This part closes the electrical box of a paint sprayer and also carries the paint past its pressure sensor, at 207 bar and up to 225. From the centre of the box's 148 × 100 mm open face, the M4 threads are at ±65 mm across and ±41 mm up. Paint enters at one end and leaves at the other through G3/8 fittings, which seal on flat faces up to 23.8 mm across, in line with the filter's inlet, 24 mm below centre and 16 mm outside the face. The sensor has an M10 × 1 stud 8 mm long and sits inside the box. So does a circuit board on 6 mm spacers, with screws at ±45 mm across and ±16 mm about a point 11 mm above centre. A switch and a knob stand on top of the box and need shelter from knocks. Outdoor use; 600 a year.

The shape is the same from end to end: a thin lid with a thick bar along its lower edge for the paint. That suits an extrusion in 6063-T6, sawn to the box's 148 mm. Milling it from a block would turn nearly half of the metal into chips.

The lid is 6 mm thick and the bar 31 mm. A 9 mm passage runs through the bar, with a G3/8 port at each end. The least wall round a port's thread is 6.4 mm, beside a screw hole. That is a thick wall, from a radius of 8.35 mm to 14.75 mm, so the stress at the bore is 22.5 MPa × (14.75² + 8.35²) / (14.75² − 8.35²) = 44 MPa, about a quarter of the alloy's yield strength of some 170 MPa. The faced ends of the bar are large enough to seat the 23.8 mm seals.

The sensor's hole enters the passage from the box side, so its wiring stays dry. Four M3 threads through the lid take the board's screws, and they fall clear of the profile's four fins. They are drilled 2.5 mm and tapped, as the screws have no nuts and would find no grip in plain 3 mm holes; the 3 mm in the program is the thread's outside diameter. The holes come out in the rain, which could creep in along the threads, so the screws go in with thread sealant, and with fresh sealant each time the board has been off.

The profile's upper edge carries a lip that stands 19 mm above the box, outboard of switch and knob. It costs nothing extra to cut.

CAD program (CadQuery, mm):

```python
"""Sensor body."""

import cadquery as cq

SIDES = (1, -1)  # the two ends of the bar, and the two halves of each hole pattern
SENSOR = (10, 1)
BOARD_SCREW = (3, 0.5)  # tapped M3 right through the lid from a 2.5 mm drill; the screws go in with thread sealant
PORT = (16.7, 1.337)
PORT_DEPTH = 12
PASSAGE = 9
CONTROL_W = 148
CONTROL_H = 100
SINK_T, SINK_BOSS, SINK_PORT, SINK_FINS = 6, 31, (-24, 16), (1, 11, 21, 33)
BOARD_Y = 11


def both(*points):
    return [(side * x, y) for x, y in points for side in SIDES]


SINK_HOLES = both((65, 41), (65, -41))
BOARD_HOLES = both((45, 16), (45, -16))

PIPE_DRILLS = {PORT: 15.25}


def sink_section():
    """The extrusion, in (Y, Z): a plate with the passage's boss, four fins and a guard lip."""
    half, points = CONTROL_H / 2, []
    for y in SINK_FINS:
        points += [(y - 1.5, SINK_T), (y - 1.5, 20), (y + 1.5, 20), (y + 1.5, SINK_T)]
    return [(-half, 0), (-half, SINK_BOSS), (-9, SINK_BOSS), (-9, SINK_T), *points, (half, SINK_T), (half + 6, 12), (half + 16, 12), (half + 19, 9),
            (half + 19, 6),
            (half + 16, 3), (half + 6, 3), (half + 3, 0)]


SINK_BOARD_HOLES = [(x, y + BOARD_Y) for x, y in BOARD_HOLES]

body = cq.Workplane("YZ").polyline(sink_section()).close().extrude(CONTROL_W / 2, both=True)

for side in SIDES:
    end = cq.Workplane("YZ", origin=(side * CONTROL_W / 2, *SINK_PORT))
    body = (
        body.copyWorkplane(end)
        .circle(PORT[0] / 2)
        .cutBlind(-side * PORT_DEPTH)
        .copyWorkplane(end)
        .circle(PIPE_DRILLS[PORT] / 2)
        .cutBlind(-side * (PORT_DEPTH + 3 * PORT[1]))
    )

passage = cq.Workplane("YZ", origin=(0, *SINK_PORT)).circle(PASSAGE / 2).extrude(CONTROL_W / 2, both=True)
body = body.cut(passage)

mouth = cq.Workplane("XY", origin=(0, SINK_PORT[0], 0))
body = (
    body.copyWorkplane(mouth)
    .circle(SENSOR[0] / 2)
    .cutBlind(10)
    .copyWorkplane(mouth)
    .circle((SENSOR[0] - SENSOR[1]) / 2)
    .cutBlind(SINK_PORT[1])
)

body = (
    body.copyWorkplane(cq.Workplane("XY"))
    .pushPoints(SINK_HOLES)
    .circle(4.5 / 2)
    .cutBlind(SINK_BOSS)
    .copyWorkplane(cq.Workplane("XY"))
    .pushPoints(SINK_BOARD_HOLES)
    .circle(BOARD_SCREW[0] / 2)
    .cutBlind(SINK_T)
)

result = body
```
